An operator console has a folded shell of 2 mm sheet steel, open at both ends and at the back. Close the two ends.

The shell's outer profile, as depth from the front and height from the bottom, in mm: (110, 0), (0, 0), (0, 66), (37.3, 258), (110, 258). The line from the last point back to the first is open. The three bends have an outer radius of 4 mm.

- The shell is 252 mm long; the finished console may be up to 260 mm wide.
- A removable back cover, 251 mm wide, slides in between the ends from behind.
- Touch panel and buttons sit in the shell, so the ends only see knocks and the push of a hand.
- The shell is painted, and the console is seen from all sides, indoors.

Two per console, 60 a year.

An end plate can sit inside the shell or cover its edges. Inside, it would take width from the back cover, which has only 0.5 mm to spare on each side. So the plate lies against the shell's cut edge, and the console comes to 256 mm.

Its outline is the shell's outer profile, 110 mm deep and 258 mm high, with 4 mm radii at the three bends. Plate and bend then run flush, and the weld can be dressed smooth before painting. The two rear corners stay square, since no bend meets them.

I take the shell's own material and gauge, 2 mm DC01. Equal thickness heats evenly at the corner weld and distorts less, and it is stiff enough for a hand's push when welded along four edges.

It is a flat laser-cut blank with no fold or hole. Being flat, it serves both ends. Small enough to tumble, it is deburred that way before welding.

The model, in CadQuery:

```python
"""Console side."""

import math
import cadquery as cq


class Room:
    """The box that a piece fills in the machine. The piece's origin is its lowest corner."""

    def __init__(self, x0, x1, y0, y1, z0, z1):
        self.x0, self.x1 = x0, x1
        self.y0, self.y1 = y0, y1
        self.z0, self.z1 = z0, z1


CONSOLE, CONSOLE_T, CONSOLE_KNEE, CONSOLE_LEAN = Room(1729, 1985, -150, -40, 989, 1247), 2, 1055, 11

CONSOLE_BROW = CONSOLE.y0 + (CONSOLE.z1 - CONSOLE_KNEE) * math.tan(math.radians(CONSOLE_LEAN))
CONSOLE_LINE = [(CONSOLE.y1, CONSOLE.z1), (CONSOLE_BROW, CONSOLE.z1), (CONSOLE.y0, CONSOLE_KNEE), (CONSOLE.y0, CONSOLE.z0), (CONSOLE.y1, CONSOLE.z0)]


def make_console_side():
    return (
        cq.Workplane("YZ", origin=(0, -CONSOLE.y0, -CONSOLE.z0))
        .polyline(CONSOLE_LINE)
        .close()
        .extrude(CONSOLE_T)
        .edges("|X and (not >Y)")
        .fillet(2 * CONSOLE_T)
    )


result = make_console_side()
```
